A delivery robot's thin plastic bumper needs a stiff backing, so that a knock anywhere moves the whole bumper and presses its switches. The bumper's inner face is an arc of 497 mm radius, 82 mm high from 28 above the floor, and its corners begin to round 179 mm either side of the middle. Behind it stand two fixed posts with 18 mm rubber sleeves, from 35 to 105 above the floor, 174 either side of the middle and 448 ahead of the arc's centre; they should catch the ends after nearly 5 mm of travel. Two pads, 44 wide and 64 high, are fixed to the backing's rear at 42 either side and meet stops, reaching 52 mm from the middle, at 5 mm. Driving against a wall, the robot pushes with up to 290 N at any point. Yearly number: 300.

The backing follows one plain arc, so a laser-cut strip rolled to the bumper's curve is enough; a moulded or milled beam would gain nothing at this number. It is glued to the bumper over its whole face.

The longest free stretch runs from a pad's stop at 52 mm to a post at 174. With 290 N in its middle, the moment is 290 × 122/4 = 8.8 N m. A strip 70 mm high and 3 mm thick then sees 84 MPa, well under the yield of 5052-H32. Aluminium also keeps the floating bumper light, so weak springs can return it.

The strip spans 21° either side of the middle. Its ends lie at 178 mm, just short of the bumper's corner rounding, and reach the sleeves after about 4.7 mm, shortly before the pads land. It stands from 37 to 107 mm above the floor, which covers nearly the full height of the sleeves.

The part in CadQuery (millimetres):

```python
"""Bumper plate. The front is -y and the floor z = 0; the arc's centre lies at y = 262."""

import math
import cadquery as cq


def polar(radius, degrees):
    """A point about the arc's centre, its angle measured from the front."""
    angle = math.radians(degrees)
    return radius * math.sin(angle), -radius * math.cos(angle)


WALL = 3  # formed and moulded covers
BASE_Y = 230
NOSE_R = 500
BUMPER_LEAD = 8
BACKING_T = 3
BACKING_Z = (37, 107)
BACKING_ANGLE = 21
BACKING_R, BUMPER_CENTRE = NOSE_R - WALL - BACKING_T, NOSE_R - BASE_Y - BUMPER_LEAD

plate = (
    cq.Workplane("XY", origin=(0, BUMPER_CENTRE, BACKING_Z[0]))
    .moveTo(*polar(BACKING_R + BACKING_T, -BACKING_ANGLE))
    .threePointArc(polar(BACKING_R + BACKING_T, 0), polar(BACKING_R + BACKING_T, BACKING_ANGLE))
    .lineTo(*polar(BACKING_R, BACKING_ANGLE))
    .threePointArc(polar(BACKING_R, 0), polar(BACKING_R, -BACKING_ANGLE))
    .close()
    .extrude(BACKING_Z[1] - BACKING_Z[0])
)

result = plate
```
